Two of these a machine, 60 a year, join an overhead track to its front cross beam and carry the drive shaft between them. From the 25 mm shaft's axis, the beam's end face meets the part from 120 to 70 mm in front and from 93 below to 27 above, and the track's side lies against the same face from 80 mm behind, between 78 below and 72 above. A flange bearing, 130 long with two M14 screws 99 apart, sits level on that face; on the outer face the left one takes a second such bearing set upright, and the right one a gearmotor with four M8 screws on a 67 mm square, which reacts up to 102 N m, while the track puts 1.5 kN on the joint. A 10 mm ear, which bolts this corner to the tower's post, is welded under the beam and the part's lower edge, from 102 to 92 mm in front of the axis.

The bearing decides the layout: it fills most of the 150 mm gap between beam and track, so the connection has to pass outside it. One flat plate does that. It is 300 long and 165 high, level with the beam's underside and the track's top. It overlaps the track by 100 mm for its weld.

The plate is 15 mm S235, because the M14 screws are tapped into it and need about a diameter of thread. For strength it could be far thinner: 1.5 kN across the gap gives 225 N m / 46,000 mm³ = 4.9 MPa through the shaft hole and the upright threads.

It is laser-cut, with a 50 mm hole that clears the shaft and bearing rings. I drill all patterns in every plate: two level and two upright M14 threads and four 9 mm holes. Left and right are then the same piece. With the shaft hole alone, neither bearing nor gearmotor could be screwed on, so these eight go right through: M14 at 49.5 mm in front of, behind, above and below the shaft's axis, and 9 mm at the four corners 33.5 mm along and 33.5 mm up or down from it.

The part in CadQuery (millimetres):

```python
"""Sweep nose.

Drawn from the machine's origin: x runs back along the track, y runs up, and z goes through the plate.
The shaft's axis is at x = 780, y = 2567.6.
"""

import math
import cadquery as cq


def oblong(x0, x1, y0, y1):
    return [(x0, y0), (x1, y0), (x1, y1), (x0, y1)]


SHAFT_HOLE = 50
BEARING_BOLTS, BEARING_THREAD = 99, 14  # threads are drawn at their full diameter; drill 12 for M14
GEAR_BOLTS, GEAR_CLEARANCE = 67, 9  # for M8
SWEEP_BEAM_Z = 2565
PULLEY_TEETH = 40
BELT_PITCH = 8
BELT_BACK = 1.5
PULLEY_R = PULLEY_TEETH * BELT_PITCH / math.tau
BLOCK = (44, 30, 77.5)
SWEEP_FRONT = 660
SWEEP_START = 860
SWEEP_PULLEYS = (780, 4230)
SWEEP_BEAM_H = 150
SWEEP_TOP = SWEEP_BEAM_Z + SWEEP_BEAM_H / 2
SWEEP_PAD_T = 10
SWEEP_DECK = SWEEP_TOP + BLOCK[1] + SWEEP_PAD_T
BELT_HANGER_H = 60
SWEEP_PULLEY_Z = SWEEP_DECK - BELT_HANGER_H - BELT_BACK - PULLEY_R
FRONT_BEAM_H = 120
FRONT_BEAM_Z = 2535
SWEEP_NOSE_T = 15
SWEEP_NOSE_OUTLINE = oblong(SWEEP_FRONT, SWEEP_START + 100, FRONT_BEAM_Z - FRONT_BEAM_H / 2, SWEEP_TOP)

SHAFT_AXIS = (SWEEP_PULLEYS[0], SWEEP_PULLEY_Z)

result = (
    cq.Workplane("XY")
    .polyline(SWEEP_NOSE_OUTLINE)
    .close()
    .extrude(SWEEP_NOSE_T)
    .faces(">Z")
    .workplane(origin=(*SHAFT_AXIS, SWEEP_NOSE_T))
    .hole(SHAFT_HOLE)
    # level and upright bearing
    .rarray(BEARING_BOLTS, 1, 2, 1)
    .hole(BEARING_THREAD)
    .rarray(1, BEARING_BOLTS, 1, 2)
    .hole(BEARING_THREAD)
    # gearmotor
    .rarray(GEAR_BOLTS, GEAR_BOLTS, 2, 2)
    .hole(GEAR_CLEARANCE)
)
```
